The moving handle of a rivet gun is a steel channel, 19 mm wide, rounded to 7 mm at its back corners and open toward the fixed handle. It needs a soft cover that also stores a wrench. Heights run up from the channel's end, depths inward from its flat back. The channel is 8.3 mm deep at the end, 9.1 mm at 89 mm up and 11.9 mm at 120 mm, above which it cranks inward. Its edges have notches 0.7 mm deep at 31, 39 and 47 mm.

The wrench's shank is a strip 2 × 8 mm. It lies 16.7 mm inward, from 92 to 142 mm up, and must pull out downward by hand yet not drop out. A 1.8 mm wire latch crosses behind the back, 3.5 mm up and 5.1 mm outward, and must not slip off. The hand presses with 400 N. When a rivet snaps, the cover meets the other grip, 23 mm inward, and should soften the blow. Oily hands; 50,000 pieces a year.

The cover has to stretch, cushion and resist oil, so it is moulded in NBR rubber. Its hollow is 0.5 mm tighter a side than the channel, and the rubber swells into the notches.

A pocket 14 mm wide stands on the inner side for the wrench. The mould's core carries a blade that leaves a slot of 1.6 mm for the 2 mm strip. That 0.4 mm of squeeze holds the wrench by friction and leaves some grip when the moulded slot varies. The pocket stands proud of the sleeve toward the other grip, so it touches first and serves as the soft stop.

A grooved guard flares about 14 mm outward at the top to keep the hand in place. The sleeve is 23 mm thick, with its back corners rounded to 9 mm for the palm. Near the lower end a shallow notch takes the latch wire, and a bead 7 mm long just below keeps it from sliding off.

CAD program (FreeCAD, mm):

```python
"""Lever grip.

The channel's end is at y = -235 and its flat back at x = 43.7; the brief's heights run toward +y and its depths toward -x.
In the docstrings below, up is +z, across the channel's width, from the middle plane z = 0.
"""

from math import cos, radians, sin, tan

import FreeCAD as App
import Part
from FreeCAD import Vector

DRAFT = 1.5
LEVER_W = 19
LEVER_R = 7
LEVER_END = -235
LEVER_BACK = 43.7
LEVER_EDGE = [(5.4, -24.4, 8), (6, -52, 70), (30.8, -104, 36), (34.6, -146, 100), (35.4, LEVER_END, 3)]
GRIP_T = 23
LEVER_SQUEEZE = 0.5
WRENCH_SQUEEZE = 0.4
GRIP_SLANT, CREST_SLANT, END_SLANT = 17, 5, 26
LEVER_SLEEVE = [(-106.3, 29.3, 46), (-125, 30.8, 48.7), (-144, 32.2, 51.2), (-163, 32.6, 50.6), (-182, 32.8, 49.7), (-201, 33, 49.2), (-220, 33.2, 48.8), (-238.3, 33.6, 47.7)]
LEVER_GUARD = [(-107.4, 31, 50.5), (-138, 33, 64.5), (-151, 35.5, 52), (-160, 36, 49.2)]
LEVER_ROUND = 9
GROOVES, GROOVE_FIRST, GROOVE_PITCH, GROOVE_W, GROOVE_DEPTH, GUARD_WEB = 3, 4.5, 7, 1.8, 2.2, 5
HOLDER, HOLDER_T = [(32, -107.2), (22.8, -105, 3), (24.7, -144, 1.2), (34, -143)], 14
LATCH_AT = (9.5, -231.5)
LATCH_WIRE = 1.8
LATCH_L = 39.3
BEAD_AT, BEAD_R, BEAD_L = (47.3, -234.4), 1.6, 7  # on the lever grip's back, behind the latch's notch
WRENCH_AT = (26, -93)
WRENCH_T = 2
WRENCH_SHANK = 50
WRENCH_W = 8


def outline(corners, z=0, inset=0):
    """A wire through the corners, rounded at those that have a radius; an inset needs convex corners."""
    points = [Vector(c[0], c[1], z) for c in corners]
    bends = []
    for k, corner in enumerate(corners):
        back = (points[k - 1] - points[k]).normalize()
        ahead = (points[(k + 1) % len(points)] - points[k]).normalize()
        angle = back.getAngle(ahead)
        tip = points[k] + (back + ahead) * (inset / sin(angle))
        if len(corner) > 2:
            radius = corner[2] - inset
            reach = radius / tan(angle / 2)
            middle = (back + ahead).normalize() * (radius / sin(angle / 2) - radius)
            bends.append((tip + back * reach, tip + middle, tip + ahead * reach))
        else:
            bends.append((tip,))
    edges = []
    for k, bend in enumerate(bends):
        if len(bend) > 1:
            edges.append(Part.Arc(*bend).toShape())
        edges.append(Part.LineSegment(bend[-1], bends[(k + 1) % len(bends)][0]).toShape())
    return Part.Wire(edges)


def drafted(corners, height):
    """A prism on the parting that narrows upward by the draft."""
    top = outline(corners, height, height * tan(radians(DRAFT)))
    return Part.makeLoft([outline(corners), top], True, True)


def across(row, slant):
    """The upright plane through a row: x runs from the inner edge to the outer, y is up."""
    y, inner, outer = row
    way = Vector(cos(radians(slant)), -sin(radians(slant)), 0)
    up = Vector(0, 0, 1)
    return App.Placement(Vector(inner, y, 0), App.Rotation(way, up, way.cross(up)))


def grip_section(row, slant, inner, outer, lean=0):
    """The upper half of a section and 1 mm below it; inner and outer are (height, radius) of its corners."""
    width, draft = abs(row[2] - row[1]) / cos(radians(slant)), tan(radians(DRAFT))
    section = outline([(-draft, -1), (width + draft, -1), (width - outer[0] * draft, *outer), (inner[0] * draft, *inner)])
    section.Placement = across(row, slant) * App.Placement(Vector(), App.Rotation(Vector(1, 0, 0), lean))
    return section


def above_parting(body):
    """The part of a body above z = 0, with one flat face on the parting."""
    return body.common(Part.makeBox(100, 200, 50, Vector(0, -260, 0))).Solids[0]


def rim(body, plane):
    """The edges in that plane, without those on the parting."""
    to_plane = plane.inverse()
    return [
        e for e in body.Edges
        if abs(to_plane.multVec(e.CenterOfMass).z) < 0.01 and e.CenterOfMass.z > 0.1
    ]


def grip_half(sleeve, guard, outer_r):
    """The upper half of a grip's outside: a sleeve with a round end, and a flared, grooved guard."""
    h, last = GRIP_T / 2, len(sleeve) - 1
    mouth = across(sleeve[0], GRIP_SLANT)

    sections = [
        grip_section(guard[0], GRIP_SLANT, (h - 0.6, 2), (h + 1.6, outer_r + 0.5), 2),
        grip_section(guard[1], CREST_SLANT, (h - 0.5, 2), (h + 6, outer_r + 3)),
        grip_section(guard[2], CREST_SLANT, (h - 3.5, 2), (h - 1, outer_r - 2)),
        grip_section(guard[3], CREST_SLANT, (h - 4, 2), (h - 2, outer_r - 2)),
    ]
    flare = above_parting(Part.makeLoft(sections, True, True))
    for row, radius in ((guard[1], 3), (guard[2], 8)):
        flare = flare.makeFillet(radius, rim(flare, across(row, CREST_SLANT)))
    low, high = GROOVE_W / 2, GROOVE_W / 2 + 2 * h * tan(radians(2))
    for k in range(GROOVES):
        at = GROOVE_FIRST + k * GROOVE_PITCH
        profile = Part.makePolygon([
            Vector(-50, -1, at - low),
            Vector(-50, -1, at + low),
            Vector(-50, 2 * h - 1, at + high),
            Vector(-50, 2 * h - 1, at - high),
            Vector(-50, -1, at - low),
        ])
        groove = Part.Face(profile).extrude(Vector(100, 0, 0))
        groove.Placement = mouth
        flare = flare.cut(groove)

    sections = [
        grip_section(row, END_SLANT if k == last else GRIP_SLANT, (h, 1.5 + 2.7 * k / last), (h, outer_r))
        for k, row in enumerate(sleeve)
    ]
    grip = above_parting(Part.makeLoft(sections, True, False, False, 8))
    grip = grip.makeFillet(1, rim(grip, mouth))
    grip = grip.makeFillet(3.8, rim(grip, across(sleeve[-1], END_SLANT)))
    normal = mouth.Rotation.multVec(Vector(0, 0, 1))
    ribs = []
    for rib in flare.Solids:
        flanks = [
            f for f in rib.Faces
            if isinstance(f.Surface, Part.Plane) and abs(f.normalAt(0, 0).dot(normal)) > 0.99
        ]
        ribs.append(rib.makeFillet(0.8, [e for f in flanks for e in f.Edges if e.CenterOfMass.z > 0.1]))

    # A web on the parting ties the ribs together
    top, crest = [
        (outer - GROOVE_DEPTH, y - abs(outer - inner) * tan(radians(slant)) - drop)
        for (y, inner, outer), slant, drop in zip(guard, (GRIP_SLANT, CREST_SLANT), (1.5, 0))
    ]
    web = drafted([(guard[2][1], top[1]), (guard[2][1], crest[1]), crest, top], GUARD_WEB / 2)
    return grip.multiFuse(ribs + [web])


holder = drafted(HOLDER, HOLDER_T / 2)
holder = holder.makeFillet(0.8, [e for e in holder.Edges if e.CenterOfMass.z > HOLDER_T / 2 - 0.01])

bead = Part.makeCylinder(BEAD_R, BEAD_L, Vector(*BEAD_AT, -BEAD_L / 2))
bead = bead.makeFillet(1.2, [e for e in bead.Edges if isinstance(e.Curve, Part.Circle)])
bead.rotate(Vector(*BEAD_AT, 0), Vector(0, 0, 1), 180)  # the seam lies inside the grip

notch = Part.makeCylinder(  # the latch's notch
    LATCH_WIRE / 2 + 0.6, GRIP_T, Vector(LATCH_AT[0] + LATCH_L + 0.6, LATCH_AT[1], -GRIP_T / 2)
)

half = grip_half(LEVER_SLEEVE, LEVER_GUARD, LEVER_ROUND).fuse(holder).removeSplitter()
grip = half.fuse(half.mirror(Vector(0, 0, 0), Vector(0, 0, 1))).removeSplitter()
grip = grip.fuse(bead).cut(notch)

# The hollows for lever and wrench, each a little smaller than what it holds
back, width = LEVER_BACK - LEVER_SQUEEZE, LEVER_W - 2 * LEVER_SQUEEZE
channel = Part.makeBox(2 * back, 600, width, Vector(-back, -300, -width / 2))
channel = channel.makeFillet(
    LEVER_R - LEVER_SQUEEZE,
    [e for e in channel.Edges if e.CenterOfMass.x > 1 and abs(e.CenterOfMass.y) < 1],
)
lever = Part.Face(outline([*LEVER_EDGE, (60, LEVER_END), (60, LEVER_EDGE[0][1])], -LEVER_W))
lever = lever.extrude(Vector(0, 0, 2 * LEVER_W))
lever.translate(Vector(LEVER_SQUEEZE, 0, 0))
lever = lever.common(channel)

slot_t, slot_w = WRENCH_T - WRENCH_SQUEEZE, WRENCH_W + 0.2
wrench = Part.makeBox(
    slot_t,
    WRENCH_SHANK,
    slot_w,
    Vector(WRENCH_AT[0] + WRENCH_T / 2 - slot_t / 2, HOLDER[2][1] - 1, -slot_w / 2),
)

result = grip.cut(lever).cut(wrench).removeSplitter()
Part.show(result)
```
